Two load chains leave a hoist side by side and enter a beam made of two upright plates. A connecting plate bolts to the hoist and is welded to the beam; 40 are needed a year.

From the centre of the chains' mouth, x across and z up:
- Chains at x = ±15, each 24 mm wide over its links, running straight through.
- Hoist face: 170 x 104 mm, with four M10 threads 15 mm deep at x = ±68, z = ±32. The bolts are M10 x 25.
- Beam plates: 8 mm thick, 80 mm high, with inner faces at x = ±41.
- The chains pull the hoist against the beam with 15 kN.
- Two straps hang the hoist from a bar above and carry its weight.
- The hoist must come off without cutting.

The chains pull the hoist toward the beam, so the plate is squeezed between them, and its bolts only keep the hoist in place. A flat laser-cut plate of S235 is enough.

I make it 12 mm thick. An M10 x 25 bolt then enters the hoist by 13 mm and does not reach the bottom of the 15 mm thread.

The two chains together are 54 mm wide and 24 mm high. The window is 62 x 36 mm with 6 mm corner radii, which leaves 4 mm at each side and 6 mm above and below. It stays inside the beam plates, so both have full metal behind their ends.

The outline follows the hoist's face, 170 x 104 mm. The 11 mm bolt holes lie 19 mm outside the beam plates, so the heads stay within reach of a spanner after welding.

CAD program (CadQuery, mm):

```python
"""Mouth plate, drawn lying flat: y here is the brief's z, and z runs from the hoist's face toward the beam."""

import cadquery as cq

SIDES = (-1, 1)
CORNERS = [(a, b) for a in SIDES for b in SIDES]
CLEAR = {3: 3.2, 5: 5.5, 6: 6.6, 8: 9, 10: 11, 12: 13.5, 16: 17.5}
MOUTH_PLATE, MOUTH = (170, 104, 12), (62, 36)
MOUTH_AT = [(a * 68, b * 32) for a, b in CORNERS]


def rounded(w, h, r, depth):
    """A plate with round corners, standing on the XY plane."""
    return cq.Workplane("XY").rect(w, h).extrude(depth).edges("|Z").fillet(r)


mouth = (
    rounded(*MOUTH_PLATE[:2], 8, MOUTH_PLATE[2])
    .cut(rounded(*MOUTH, 6, MOUTH_PLATE[2]))
    .cut(cq.Workplane("XY").pushPoints(MOUTH_AT).circle(CLEAR[10] / 2).extrude(MOUTH_PLATE[2]))
)

result = mouth
```
